The suspension arm on each side of a rover turns on a fixed hollow steel axle, and this piece anchors that axle to the body. The axle's seat is 34.08 mm across, with a 39 mm head on the body side. Behind the piece lies a 6 mm aluminium plate with a 39.3 mm hole, in which that head lies, and six M5 holes on a 70 mm circle, one of them level with the axle. The turning hub begins 22 mm out from that plate.

A hardened 10 mm dowel, 35 mm straight below the axle, must stand out to stop the arm's swing. It is struck with up to 2.3 kN, about 39 mm out from the plate. The axle brings 155 N m of tilt. Two a year, used in dust.

Length of grip is what both the axle and the dowel want, and the hub allows 22 mm. I take 20 and keep 2 mm of running gap.

The piece is round, so I turn it from 6061 bar: 90 mm across, bored 34 mm. The axle is then 0.08 mm oversize and presses in, with its head against the back face. Six 5.5 mm holes match the plate. On the 70 mm circle 155 N m pulls the worst bolt with about 1,480 N, easy for an M5.

The dowel's hole is reamed to 9.97 mm and falls midway between two bolts. With 18 mm of dowel seated, 2.3 kN at an overhang of 19 mm presses the hole's edge with about 135 MPa, half of what 6061-T6 yields at. The outer rim has a 4 mm chamfer. Powder coat finishes it, with the bore and the dowel's hole masked: some 0.07 mm of coat on each wall would spoil both press fits.

The part in FreeCAD (millimetres):

```python
"""Rocker block."""

import math
import FreeCAD as App
import Part
from FreeCAD import Vector

CLEAR = {3: 3.4, 4: 4.5, 5: 5.5, 6: 6.6}
DOWEL_TIGHT = 0.03
BLOCK_D = 90
BLOCK_T = 20
BLOCK_BOLTS = (70, 6, 0)
AXLE_SEAT_D = 34
ROCKER_STOP_R = 35
ROCKER_STOP_D = 10


def polar(radius, angle, about=(0, 0)):
    return about[0] + radius * math.cos(math.radians(angle)), about[1] + radius * math.sin(math.radians(angle))


def ring(bolts, z=0):
    """Places on a bolt circle, which is given as diameter, count and first angle."""
    pcd, count, start = bolts
    return [Vector(*polar(pcd / 2, start + 360 / count * k), z) for k in range(count)]


def outline(points):
    """A closed face through points on XZ; it is the half section of a round piece."""
    corners = [Vector(x, 0, z) for x, z in points]
    return Part.Face(Part.makePolygon(corners + corners[:1]))


def stepped(steps, start=0, edge=0.5):
    """Profile (radius, z) through steps of (diameter, z at which it ends), with a lead-in at each end; a bore takes a negative edge."""
    points, z = [], start
    for diameter, end in steps:
        ramp = 1 if points and abs(points[-1][0] - diameter / 2) < 0.5 else 0  # a slight step is a taper
        points += [(diameter / 2, z + ramp), (diameter / 2, end)]
        z = end
    (first, _), (last, _) = points[0], points[-1]
    return [(first - edge, start), (first, start + abs(edge)), *points[1:-1], (last, z - abs(edge)), (last - edge, z)]


BLOCK_PROFILE = ([(BLOCK_D / 2 - 0.5, 0), (BLOCK_D / 2, 0.5), (BLOCK_D / 2, BLOCK_T - 4), (BLOCK_D / 2 - 4, BLOCK_T)], stepped([(AXLE_SEAT_D, BLOCK_T)], 0, -0.6))


def half_section(profile):
    outside, bore = profile
    return outline([*outside, *bore[::-1]])


block = half_section(BLOCK_PROFILE).revolve(Vector(0, 0, 0), Vector(0, 0, 1), 360)

holes = [Part.makeCylinder(CLEAR[5] / 2, BLOCK_T + 2, place) for place in ring(BLOCK_BOLTS, -1)]
holes.append(Part.makeCylinder((ROCKER_STOP_D - DOWEL_TIGHT) / 2, BLOCK_T + 2, Vector(0, -ROCKER_STOP_R, -1)))  # reamed for the stop dowel

result = block.cut(holes).removeSplitter()
Part.show(result)
```
